Lamps show a toy quadcopter's pilot where the aircraft is: four shine down from the arms and a red one marks the nose. Each needs a window that also holds its 3 mm LED. The LED has a body 3.0 mm across with a round end, reaching 4.2 mm ahead of a rim 3.8 mm wide.

On the arms the window goes in from inside the shell, through a 5.4 mm hole. On the nose it is laid from above into the lower half of such a hole, before the upper shell closes it. Measured forward from the window's back face, the shell's shoulder is at 1.0 mm and its outer skin at 3.8 mm on the arms and 4.2 mm on the nose. Behind the shoulder, the lower half of the nose seat is a groove 6.8 mm across and 1.2 mm long, whose back wall keeps the window from being pushed in. Grit and knocks on landing are to be expected. Make 500,000 a year, one in five of them red.

Polycarbonate stays clear and doesn't crack when the aircraft lands on grit, and a polished cavity gives the clarity without later work. Red ones come from the same tool with tinted material.

The barrel is 5.2 mm across, an easy fit for glue in the hole. A flange of 6.6 mm and 1 mm thickness stops on the shoulder, so nothing can fall out through the hole, though on the arms a knock from outside pushes against the glue alone. The front is a dome 1.5 mm high that starts level with the arm's skin and stands proud of it, so the light can be seen from the side as well.

Inside, a 3.2 mm pocket takes the LED, whose rim stops on the back face. The pocket's mouth is flared by only 0.15 mm, to 3.5 mm across, which leaves the rim a land 0.15 mm wide. A flare of 0.3 mm would open the mouth to 3.8 mm, just the rim's width, and leave it nothing to stop on. The pocket narrows toward the LED's round end, and the wall stays about 1 mm, with 0.76 mm at its thinnest round the pocket's flat end, which avoids sink marks in the clear part.

Straight sides would drag on the polished steel as the part leaves the tool, so the barrel, the flange's edge and the pocket have 1° of draft. The barrel goes from 5.2 mm at the flange to 5.1 mm at the dome, and the pocket from 3.2 mm at its mouth to 3.1 mm where it starts to narrow, still wider than the LED's 3.0 mm body.

CAD program (CadQuery, mm):

```python
"""Lens."""

import math

import cadquery as cq

PLAY = 0.2  # clearance of the LED at the mouth of its pocket
LENS_D = 5.2
LENS_FLANGE_D = 6.6
LENS_FLANGE = 1
LENS_L = 5.3
LED_D = 3
FLARE = 0.15  # small enough to leave the LED's rim a land on the back face
DRAFT = 0.0175  # 1 degree, as the change of radius for each mm of height

barrel, seat = LENS_L - 1.5, (LED_D + PLAY) / 2
# Radii where the barrel meets the dome and where the pocket starts to narrow
front, deep = LENS_D / 2 - DRAFT * (barrel - LENS_FLANGE), seat - DRAFT * (LENS_L - 2 - FLARE)
# Radius of the dome, centred on the axis, and the height of its surface halfway out
dome = (front**2 + (LENS_L - barrel) ** 2) / (2 * (LENS_L - barrel))
dome_mid = LENS_L - dome + math.sqrt(dome**2 - (front / 2) ** 2)

lens = (
    cq.Workplane("XZ")
    .polyline([
        (0, LENS_L),
        (0, LENS_L - 1),
        (seat - 0.6, LENS_L - 1),
        (deep, LENS_L - 2),
        (seat, FLARE),
        (seat + FLARE, 0),
        (LENS_FLANGE_D / 2, 0),
        (LENS_FLANGE_D / 2 - DRAFT * LENS_FLANGE, LENS_FLANGE),
        (LENS_D / 2, LENS_FLANGE),
        (front, barrel),
    ])
    .threePointArc((front / 2, dome_mid), (0, LENS_L))
    .close()
    .revolve(360, (0, 0, 0), (0, 1, 0))
)

result = lens
```
